This part closes a relay's magnetic circuit and carries its armature. Datum: the core's axis at the coil's rear end; y forward, z toward the base. The core is 4 mm, with a 3 mm tenon to be fixed here. The coil is 14.1 long over its ends, which are 16.6 square; its winding is 16 across. Two rails on it, 13.4 apart, reach 1.3 behind it.

The armature tilts 2.6° on an edge at y 14.8, z −10.4. Its side notches begin at x ±5.3 and are 1.6 high. A return spring with a hook of 0.35 wire pulls forward at y 4.4, z −14.3. The base's face is at z 12, with an M2.5 screw at y 3.7, keys of 1.46 at x ±3.7, y 4.8, and ribs 7.5 apart. The case is 19 wide inside. Two million a year.

A flux path with a hinge edge, a foot and a spring anchor can be one bent strip. It is stamped from 1.5 mm DC01 steel, annealed to restore its magnetic softness after forming, and nickel plated.

The back is 13 mm wide, to fit between the rails; the arm widens at the hinge. The spring's lug is lanced out of the arm, so no extra piece is needed; beside its window 8.5 x 1.5 = 12.75 mm² remains, just above the core's 12.6 mm². Two notches leave a 1.5 mm neck on the lug for the hook. Ears reach 1.1 mm past the hinge edge, into the armature's notches, and keep it in place.

The arm clears the winding by 0.9 mm. The core's tenon is riveted flush into a 4 mm countersink. The foot narrows to 7.4 mm to fit the ribs, has half-round notches for the keys and is tapped for the screw, with 3.3 turns of thread.

The model, in build123d:

```python
"""Yoke. The origin is on the core's axis, in the inner face of the back; y points rearward here, opposite to the brief's."""

from math import radians
from build123d import *

DECK_Z = 36.4
SIDES = (-1, 1)
SCREW_D = 2.5
SCREW_Y = 7
IRON, BEND_R, YOKE_W, YOKE_Y, FOOT_W, FOOT_Y, WAIST_Z = 1.5, 0.8, 13, 10.7, 7.4, 3.6, 30
FOOT_KEYS, FOOT_KEY_D = [(s * FOOT_W / 2, 5.9) for s in SIDES], 1.5
BEND_K = 0.38
BEND_L = radians(90) * (BEND_R + BEND_K * IRON)
WING_X, WING_Y, EAR_X, EAR_L = 8.8, 0.4, 5.4, 1.1
HINGE_Y = -4.1
HINGE_Z = 14
LUG_W, LUG_Y, LUG_Z, NECK = 3, 4.8, 8.6, 1.5
LUG_ROOT, LUG_L = LUG_Y + IRON + BEND_R, HINGE_Z - BEND_R - LUG_Z + BEND_L
AXIS_Z = 24.4
TENON_D = 3
RIVET_D = 4
SPRING_Z = 10.1
NOTCH_Y = LUG_ROOT - LUG_L + SPRING_Z - LUG_Z
CUT = Mode.SUBTRACT


def about(middle, size):
    return middle - size / 2, middle + size / 2


def slab(xs, ys, zs, r=0, taper=0, mode=Mode.ADD):
    """A rectangle with corners r, extruded from the first height to the second."""
    plane = Plane((sum(xs) / 2, sum(ys) / 2, zs[0]), (1, 0, 0), (0, 0, zs[1] - zs[0]))
    with BuildPart() as block:
        with BuildSketch(plane):
            Rectangle(abs(xs[1] - xs[0]), abs(ys[1] - ys[0]))
        extrude(amount=abs(zs[1] - zs[0]))
        if taper:
            draft(block.faces().sort_by(Axis.Z)[1:-1], plane, taper)
        if r:
            fillet(block.edges().group_by(Axis.Z)[1], r)
    add(block.part, mode=mode)


def rods(axis, centres, d, span, mode=Mode.ADD):
    """Round pins or holes along an axis; the centres are given in the two other coordinates."""
    plane = {"X": Plane.YZ.offset(span[0]), "Y": Plane.XZ.offset(-span[0]), "Z": Plane.XY.offset(span[0])}[axis]
    with BuildSketch(plane) as circles:
        with Locations(*centres):
            Circle(d / 2)
    return extrude(circles.sketch, span[1] - span[0], dir=[axis == a for a in "XYZ"], mode=mode)


top, foot, front, toe = HINGE_Z - AXIS_Z, DECK_Z - AXIS_Z, HINGE_Y - YOKE_Y, FOOT_Y - YOKE_Y
lug, root, end = LUG_Y - YOKE_Y, LUG_ROOT - YOKE_Y, LUG_Z - AXIS_Z
with BuildPart() as yoke:
    with BuildSketch(Plane.YZ) as section:
        Polygon((front, top), (IRON, top), (IRON, foot), (toe, foot), (toe, foot - IRON), (0, foot - IRON), (0, top + IRON), (front, top + IRON), align=None)
        fillet(section.vertices().group_by(Axis.X)[-2], BEND_R)
        fillet(section.vertices().group_by(Axis.X)[-1], BEND_R + IRON)
    extrude(amount=YOKE_W / 2, both=True)
    slab(about(0, LUG_W), (root - LUG_L, root), (top, top + IRON), mode=CUT)
    rods("Z", [(s * NECK, NOTCH_Y - YOKE_Y) for s in SIDES], NECK, (top, top + IRON), CUT)
    with BuildSketch(Plane.YZ) as bent:  # the spring's lug, lanced out of that window
        Polygon((lug, end), (lug + IRON, end), (lug + IRON, top), (root + 1, top), (root + 1, top + IRON), (lug, top + IRON), align=None)
        fillet(bent.vertices().sort_by_distance((lug + IRON, top))[0], BEND_R)
        fillet(bent.vertices().sort_by_distance((lug, top + IRON))[0], BEND_R + IRON)
    extrude(amount=LUG_W / 2, both=True)
    rods("Y", [(s * NECK, SPRING_Z - AXIS_Z) for s in SIDES], NECK, (lug, lug + IRON), CUT)
    for s in SIDES:
        slab((s * EAR_X, s * WING_X), (front - EAR_L, WING_Y - YOKE_Y), (top, top + IRON))
        slab((s * FOOT_W / 2, s * YOKE_W), (front, IRON), (WAIST_Z - AXIS_Z, foot), mode=CUT)
    with Locations(Plane.ZX.offset(IRON)):
        CounterSinkHole(TENON_D / 2, RIVET_D / 2, IRON, 90)
    rods("Z", [(x, y - YOKE_Y) for x, y in FOOT_KEYS], FOOT_KEY_D, (foot - IRON, foot), CUT)
    rods("Z", [(0, SCREW_Y - YOKE_Y)], SCREW_D, (foot - IRON, foot), CUT)  # tapped through, 3.3 turns: too near the bend for a collar

result = yoke.part
```
